Between the copper wires of a 600 V motor and the steel slot they lie in, something must insulate, at winding temperatures up to 145 °C and soaked in resin. The slot runs 70 mm through the core; measured from the core's axis, it is 4.0 mm wide at a radius of 41.4 mm, opens outward with flanks that lean 5° each, and ends in a round of 2.85 mm radius centred at 51.4 mm. The coils' end turns begin 3 mm beyond each end of the core, and a separate wedge closes the mouth from inside, reaching out to a radius of 45 mm; 36 slots a motor make 180,000 pieces a year.

A sheet folded to the slot's own shape insulates it in one piece and leaves the mouth open for the wires. The sheet is polyester film laminated between aramid papers, which suits class F heat and takes up the resin. It is cut flat, then formed hot over a blade.

At 0.25 mm the sheet takes about 7 mm² of the slot's 61 mm², so thicker stock would soon cost copper. The U has 0.02 mm of play in the slot, and its round bottom turns through 190° to follow the leaning flanks.

Its edges end at a radius of 41.5 mm, just short of the slot's shoulder. The wedge therefore overlaps each edge by 3.5 mm, and no wire sees bare steel there. Along the core the liner is 75.6 mm long: it stands out 2.8 mm at each end, which lengthens the surface path to the core and stops just short of the end turns.

CAD program (CadQuery, mm):

```python
"""Slot liner.

The origin is the centre of its round bottom, 51.4 mm from the core's axis, at one end of the liner.
x points away from that axis, and z runs along the core.
"""

import math
import cadquery as cq

SHEET = 0.5
SHEETS = 140
STACK = SHEET * SHEETS
SLOTS = 36
SLOT = (2, 40.7, 41.4, 51.4, 2.85)  # opening; radii of lip, shoulder and round end; the end's own radius
LINER_T, LINER_PLAY, LINER_OUT, LINER_FROM = 0.25, 0.02, 2.8, 41.5


def polar(radius, angle):
    return radius * math.cos(math.radians(angle)), radius * math.sin(math.radians(angle))


def slot_flank(slot, slots, inset, radius):
    """Half the width of a slot between parallel teeth, at that radius."""
    lean = math.pi / slots
    return (slot[4] - inset) / math.cos(lean) - (slot[3] - radius) * math.tan(lean)


def slot_shape(slot, slots, inset, start):
    """A slot along +x from the radius start to its round end, less inset all round."""
    half = slot_flank(slot, slots, inset, start)
    x, y = polar(slot[4] - inset, 90 + 180 / slots)
    return (
        cq.Workplane("XY", origin=(-slot[3], 0, 0))
        .moveTo(slot[3] + x, y)
        .lineTo(start, half)
        .lineTo(start, -half)
        .lineTo(slot[3] + x, -y)
        .threePointArc((slot[3] + slot[4] - inset, 0), (slot[3] + x, y))
        .close()
    )


length = STACK + 2 * LINER_OUT
liner = (
    slot_shape(SLOT, SLOTS, LINER_PLAY, LINER_FROM)
    .extrude(length)
    .cut(slot_shape(SLOT, SLOTS, LINER_PLAY + LINER_T, LINER_FROM - 1).extrude(length))
)

result = liner
```
